- Lies level in a radiator's top tank. It parts the flow to the tubes below from a calm reserve above, where air can separate.
- The tank is 701 mm long and 92 mm deep inside. Datum: its middle and the tube plate that forms its floor.
- The roof's underside is 126 mm above the floor.
- Incoming coolant, 2.3 l/s from a 41 mm bore, is caught by a hood that stands on this part, 54 mm above the floor. The hood is centred 51 mm right of the middle, is 74 mm wide with 2 mm walls, and reaches from front to back.
- Coolant must pass down inside the hood; air must rise, and filling must run down, elsewhere.
- Up to 105 kPa pushes the tank's long walls apart. 100 °C, glycol.
- Quantity: 1,500 a year.

A flat plate is enough: 5052 aluminium, 4 mm thick, laser cut and welded to the front and back walls. It fills the 92 mm depth, so it also ties those walls. Their tallest free span falls from 126 to 72 mm.

Under the hood is a window of 58 × 64 mm with 10 mm corners. It passes 2.3 l/s at about 0.6 m/s, against 1.7 in the inlet's bore, so the jet slows before it spreads over the tubes. The window stays 6 mm inside the hood's side walls, which leaves them a ledge to be welded to. In front of it and behind it 14 mm of plate remains.

The plate is 660 mm long, which leaves 20.5 mm open at each end of the tank. Air rises there and new coolant runs down, far from the incoming flow.

CAD program (CadQuery, mm):

```python
"""Baffle. Ties the front of the top tank to its back, and parts the flow below from a quiet reserve above.
Air rises, and coolant is filled, past its ends.
The origin is the middle of its underside, 50 mm above the tube plate; x runs to the right and y to the back."""

import cadquery as cq

TANK_T = 4
RAD_TANK_D = 100
INLET_AT = (51, 874)  # x, and the height above the ground under the cooling pack, which is not used here
BAFFLE_L = 660
BAFFLE_WINDOW = (58, 64, 10)

window_w, window_d, window_r = BAFFLE_WINDOW

window = (
    cq.Workplane("XY")
    .center(INLET_AT[0], 0)
    .rect(window_w, window_d)
    .extrude(TANK_T)
    .edges("|Z")
    .fillet(window_r)
)

baffle = (
    cq.Workplane("XY")
    .rect(BAFFLE_L, RAD_TANK_D - 2 * TANK_T)
    .extrude(TANK_T)
    .cut(window)
)

result = baffle
```
